Design the piece that holds a 4.2 kg touch monitor against the inside of a kiosk's sheet-steel door. The monitor is 510 mm wide, 302 mm high and 42 mm deep, its glass lies against the door, and its back has four M4 threads on a 100 mm square. Taking the screen's centre as datum, the door offers four M4 studs at ±45 mm across and ±172 mm in height. Customers jab at the screen, so allow for a push of 100 N from the front, besides the weight and a slammed door. The space behind is dry. 300 a year.

The studs lie above and below the monitor and its threads are at the back, so a strap over the back joins them. I make it as a hat section in 3.04 mm DC01, laser cut, with four bends, and powder coated.

Inside, the hat is 42 mm deep, so its web meets the monitor's back just as its feet meet the door. It is 310 mm high inside, 4 mm clear of the monitor above and below. A width of 130 mm leaves 15 mm outside the thread pattern.

A 100 N push in the middle of the screen puts 50 N × 122 mm, measured from the studs, on the web at the screws. In 1.9 mm sheet, with two holes taken out, its section modulus there would be about 73 mm³, which gives 84 MPa. But a jab near the left or right edge levers the monitor on the door at its far edge, and the saddle, midway between, takes nearly 200 N. That is 100 N × 122 mm and about 167 MPa, where DC01 is only sure to bear 140 MPa. A saddle of 1.9 mm would thus be about a fifth over and could stay bent, so I take 3.04 mm. The modulus is then about 186 mm³ and the stress 65 MPa, and in a slammed door the saddle bears some 430 N, ten times the monitor's weight, before it yields. The holes are 4.5 mm for the monitor's screws and 5 mm for the door's studs, whose feet run 10 mm past them.

CAD program (CadQuery, mm):

```python
"""Screen saddle."""

import cadquery as cq


def grid(us, vs):
    return [(u, v) for u in us for v in vs]


def square(pitch):
    return grid((-pitch / 2, pitch / 2), (-pitch / 2, pitch / 2))


CLEAR = {3: 3.4, 4: 4.5, 5: 5.5, 6: 6.6}
MONITOR = (510, 302, 42)
VESA = square(100)
SADDLE_W, SADDLE_T, SADDLE_STUDS = 130, 3.04, grid((-45, 45), (-172, 172))  # a jab near the screen's edge would bend 1.9 sheet


def level(z):
    return cq.Workplane("XY", origin=(0, 0, z))


deep, half, end = MONITOR[2], MONITOR[1] / 2 + 4, SADDLE_STUDS[-1][1] + 10
inner = SADDLE_T  # bend radii
outer = inner + SADDLE_T

result = (
    cq.Workplane("YZ")
    .moveTo(0, -deep)
    .lineTo(half - inner, -deep)
    .tangentArcPoint((inner, inner))
    .lineTo(half, -outer)
    .tangentArcPoint((outer, outer))
    .lineTo(end, 0)
    .lineTo(end, -SADDLE_T)
    .lineTo(half + outer, -SADDLE_T)
    .tangentArcPoint((-inner, -inner))
    .lineTo(half + SADDLE_T, -deep + inner)
    .tangentArcPoint((-outer, -outer))
    .lineTo(0, -deep - SADDLE_T)
    .close()
    .extrude(SADDLE_W / 2, both=True)
    .mirror("XZ", union=True)
    .copyWorkplane(level(-deep))
    .pushPoints(VESA)
    .hole(CLEAR[4], SADDLE_T)
    .copyWorkplane(level(0))
    .pushPoints(SADDLE_STUDS)
    .hole(5, SADDLE_T)
)
```
